- Supports the undriven end of a turning tray, at 20 rpm and up to 30 N across the axis.
- Datum: end face of the tray's plastic hub; distances positive away from the tray.
- Hub: hole 5.5 mm across and 16 mm deep, on the axis. The pin stays in it for good.
- Bearing: bore 6 mm, from 7.7 to 12.7, in a springy plastic arm. Behind it there is free room up to 30.
- Tray and housing differ in length by up to 0.7 mm between 4 and 50 °C. This must not load the arm.
- If the unit is dragged by the arm, the bearing may move outward by 8 mm. The tray must not drop, and must find its place again.
- To remove the tray, users tilt it by 5° about the bearing and draw it back by 16 mm.
- Washed with the tray. 3,000 a year.

The pin has to turn with the bearing yet slide and tilt in it, so it meets the bore with a ball, 5.96 mm across, centred in the bearing's width. The neck behind the ball is 5 mm, which leaves room for the 5° tilt.

Beyond the ball a tip tapers from 5 to 3 mm over 10 mm. The pin ends 14 mm past the bearing's near face. With the arm 8 mm out, the tray rests on the tip, and the taper leads the ball back in. A 16 mm draw still frees it.

The shank is 5.54 mm for a press fit in the hub, 14 mm deep, and a 7 mm collar sets the depth.

Stainless steel 316 withstands washing. All diameters are turned in one chucking, so ball and shank run true. At the hub's face, 10.2 mm from the ball's centre, 30 N bends the shank with 306 / 16.7 = 18 MPa, which is low.

CAD program (FreeCAD, mm):

```python
"""Idler pin. Along z from the inner end of its knurled shank, which is pressed into the tray up to the collar, so the hub's end face lies at z = 14. The knurl is not drawn. The ball floats and tilts in the bearing, and the tip reaches through it."""

from math import sqrt
import FreeCAD as App
import Part
from FreeCAD import Vector

IDLER_NOSE_X = 183
IDLER_BEARING = (6, 7.6, 15, 5)
IDLER_FLANGE = (17, 1.2)
IDLER_SEAT = 3.5
FLANGE_X = IDLER_NOSE_X + IDLER_SEAT + IDLER_FLANGE[1]
CHAMFER = 0.4
PIN_HOLE, PIN_GRIP, PIN_COLLAR, PIN_CONE, PIN_NECK, BALL_D = 5.5, 14, (7, 1), 2, 5, IDLER_BEARING[0] - 0.04  # knurled shank and ball
PIN_TIP_L, PIN_TIP_D = 10, 3  # a tapered tip beyond the ball keeps the pin in its bearing when the arm is pulled outward
PIN_PRESS = 0.04
TRAY_X = 34
HUB_END = 141
PIN_X, BALL_X, BALL_HALF = TRAY_X + HUB_END - PIN_GRIP, FLANGE_X - IDLER_BEARING[3] / 2, sqrt(BALL_D ** 2 - PIN_NECK ** 2) / 2
BALL_END = BALL_X + BALL_HALF - PIN_X
PIN_L = BALL_END + PIN_TIP_L

shank, collar, cone, neck = (PIN_HOLE + PIN_PRESS) / 2, PIN_COLLAR[0] / 2, PIN_GRIP + PIN_COLLAR[1], PIN_NECK / 2
points = [Vector(x, 0, z) for x, z in (
    (neck, BALL_END), (PIN_TIP_D / 2, PIN_L), (0, PIN_L), (0, 0), (shank - CHAMFER, 0), (shank, CHAMFER), (shank, PIN_GRIP),
    (collar, PIN_GRIP), (collar, cone), (neck, cone + PIN_CONE), (neck, BALL_END - 2 * BALL_HALF))]
side = Part.makePolygon(points)
ball = Part.Arc(points[-1], Vector(BALL_D / 2, 0, BALL_X - PIN_X), points[0]).toShape()
profile = Part.Face(Part.Wire(side.Edges + [ball]))
pin = profile.revolve(Vector(0, 0, 0), Vector(0, 0, 1), 360)

result = pin
Part.show(result)
```
